- Houses a touch panel on the outside of a truck's steel post.
- Datum: centre of the case's back, on the post; y up, z outward.
- Post: four M5 threads on a 75 mm square and a 24 mm cable hole at the centre.
- Panel: 246 mm wide and 164 mm high, its top at y = 112. It fills z = 20 to 57, and its front must be protected to the edge.
- The panel is held through its flanks by four M4 screws at y = -45 and 49, z = 36. Rubber washers need a 1 mm gap there.
- A separate 248 x 60 mm strip closes the front below the panel, down to y = -113.
- Indoors; people brush past it.
- 150 a year.

A tray folded from one sheet needs no tool of its own at 150 a year. DC01 of 2 mm folds cleanly and takes knocks.

The panel's 246 mm plus a 1 mm gap and a 2 mm wall each side makes the case 252 mm wide. The closing strip's lower edge and a 1 mm gap above the panel set the inside height at 226 mm, so the outside is 230 mm. All four walls rise 57 mm, flush with the panel's front. The corners stay open by 0.3 mm so the walls fold without touching. This leaves eight sheet corners at the front, two on each wall, which if square can cut or catch people who brush past. So these corners are rounded to 2 mm in the flat blank, and the walls' free edges are broken by 0.5 mm on both faces. Between the broken edges 1 mm of each wall stays flush with the panel's front and still protects it. The closing strip's two lower corners show between the rounded walls, so its designer is asked to round them to 2 mm and break their front edges by 0.5 mm.

The back has four 5.5 mm holes on the 75 mm square and a 24 mm cable hole. The flank holes are 5 mm for M4 screws, which leaves 0.5 mm all round for folding errors. Behind the panel 18 mm remain for screw heads and cable.

The model, in CadQuery:

```python
"""Screen case. x runs to the front of the truck, y up, z outward."""

import cadquery as cq

SHEET = 2
SCREEN_W = 252
SCREEN_H = 230
SCREEN_D = 57
CORNER_R, EDGE_BREAK = 2, 0.5  # people brush past the walls' front
SCREEN_SCREWS = (-45, 49)  # y, on both side walls
SCREEN_SCREW_Z = 36
VESA = 75
CLEAR = {3: 3.4, 4: 4.5, 5: 5.5, 6: 6.6, 8: 9, 10: 11, 12: 13.5}


def folded_pan(length, width, thickness, high):
    """A sheet on z = 0 with a flange folded up on each side. The corners stay 0.3 open."""
    bend = 2 * thickness
    pan = cq.Workplane("XY").box(length - 2 * bend, width - 2 * bend, thickness, centered=(True, True, False))
    for k in range(4):
        across, along = (length, width) if k % 2 == 0 else (width, length)
        edge = across / 2
        fold = (
            cq.Workplane("XZ")
            .moveTo(edge - bend - 1, 0)
            .lineTo(edge - bend, 0)
            .tangentArcPoint((edge, bend), relative=False)
            .lineTo(edge, high)
            .lineTo(edge - thickness, high)
            .lineTo(edge - thickness, bend)
            .tangentArcPoint((edge - bend, thickness), relative=False)
            .lineTo(edge - bend - 1, thickness)
            .close()
            .extrude(along / 2 - bend - thickness, both=True)
        )
        wall = (
            cq.Workplane("XY", origin=(edge - thickness / 2, 0, bend + thickness))
            .rect(thickness, along - 2 * (thickness + 0.3))
            .extrude(high - bend - thickness)
        )
        pan = pan.union(fold.union(wall).rotate((0, 0, 0), (0, 0, 1), 90 * k))
    return pan


case = folded_pan(SCREEN_W, SCREEN_H, SHEET, SCREEN_D)
# two front corners on each wall
case = case.faces(">Z").edges().filter(lambda e: e.Length() < SHEET + 1).fillet(CORNER_R)
# runs on round the corners and down the walls' ends
case = case.faces(">Z").edges().filter(lambda e: e.Length() > SHEET + 1).chamfer(EDGE_BREAK)

# 75 square screen mount
mount = cq.Workplane("XY").rarray(VESA, VESA, 2, 2).circle(CLEAR[5] / 2).extrude(SHEET)
opening = cq.Workplane("XY").circle(24 / 2).extrude(SHEET)
screws = (
    cq.Workplane("YZ")
    .pushPoints([(y, SCREEN_SCREW_Z) for y in SCREEN_SCREWS])
    .circle(5 / 2)
    .extrude(SCREEN_W, both=True)
)

result = case.cut(mount).cut(opening).cut(screws)
```
